Three small contact faces are needed in each pole of a three-pole main breaker, and we want a single tip for all of them.

- Bypass contact: one tip on a flat copper plate faces another on a bronze leaf 4.8 mm wide. When closed, plate and leaf stand 2.0 mm apart, and the two tips fill that gap equally. They pass 255 A for about 40 ms during a short circuit.
- Closing contact: one tip on a bronze leaf 6.8 mm wide touches the edge of a silver-plated copper arm, 2 mm thick. It switches 1.8 A at 230 V for a moment.
- A welded bypass contact would keep the pole from switching off.
- The breaker is never opened, so the tips must last without care.
- Each tip is joined to its carrier by its back.
- Needed: 900,000 a year, nine in each breaker.

Nine tips a breaker justify one common shape, so I make a plain square, 4 x 4 mm and 1 mm thick. Two of them fill the 2.0 mm between plate and leaf. On the narrower leaf the square leaves 0.4 mm on each side, and it is wider than the arm's 2 mm edge.

The contact face is silver tin oxide. Silver keeps the resistance low, and the oxide makes the faces less ready to weld when they close on 255 A. Plain silver or copper would stick sooner, and here a stuck contact blocks the switch.

The tip is pressed from powder and sintered. It has one thickness and no steps, so it fills evenly in the press. The four corners have a radius of 0.5 mm, because sharp corners of pressed powder chip. The outline is square, so a feeder can place it in any quarter turn.

The oxide hinders brazing and welding, so a tip of silver tin oxide right through would have a back not fit to be joined. I therefore make the back a layer of fine silver 0.2 mm thick, pressed and sintered together with the oxide. The tip stays 1 mm thick, with 0.8 mm of silver tin oxide at the contact face. Its two faces differ, so the feeder must lay the silver side on the carrier. The joints are still to be tested.

The part in build123d (millimetres):

```python
"""Contact tip."""

from build123d import *

DRAFT = 0.6
TIP = 4
TIP_THICK = 1  # silver tin oxide 0.8, on a back of fine silver 0.2


def shape(*corners):
    """A flat shape through its corners, (x, y) or (x, y, radius)."""
    with BuildSketch() as flat:
        Polygon(*[c[:2] for c in corners], align=None)
        for x, y, radius in [c for c in corners if len(c) == 3]:
            fillet(flat.vertices().sort_by_distance((x, y, 0))[0], radius)
    return flat.face()


def pad(shapes, start, end, slope=DRAFT, mode=Mode.ADD, plane=Plane.XY, true_at=None):
    """Extrudes flat shapes from one height to another; they narrow on the way by the draft."""
    way, solids = plane.z_dir * (1 if end > start else -1), []
    neutral = Plane(plane.offset(start if true_at is None else true_at).origin, z_dir=way)
    for flat in shapes if isinstance(shapes, list) else [shapes]:
        solid = Solid.extrude(plane.offset(start) * flat, way * abs(end - start))
        solids.append(solid.draft([f for f in solid.faces() if abs(f.normal_at().dot(way)) < 0.5], neutral, slope) if slope else solid)
    add(solids, mode=mode)


wide = TIP
long = TIP
thick = TIP_THICK

with BuildPart() as tip:
    pad(shape(*[(x * wide / 2, y * long / 2, 0.5) for x, y in ((1, 1), (-1, 1), (-1, -1), (1, -1))]), 0, thick, 0)

result = tip.part
```
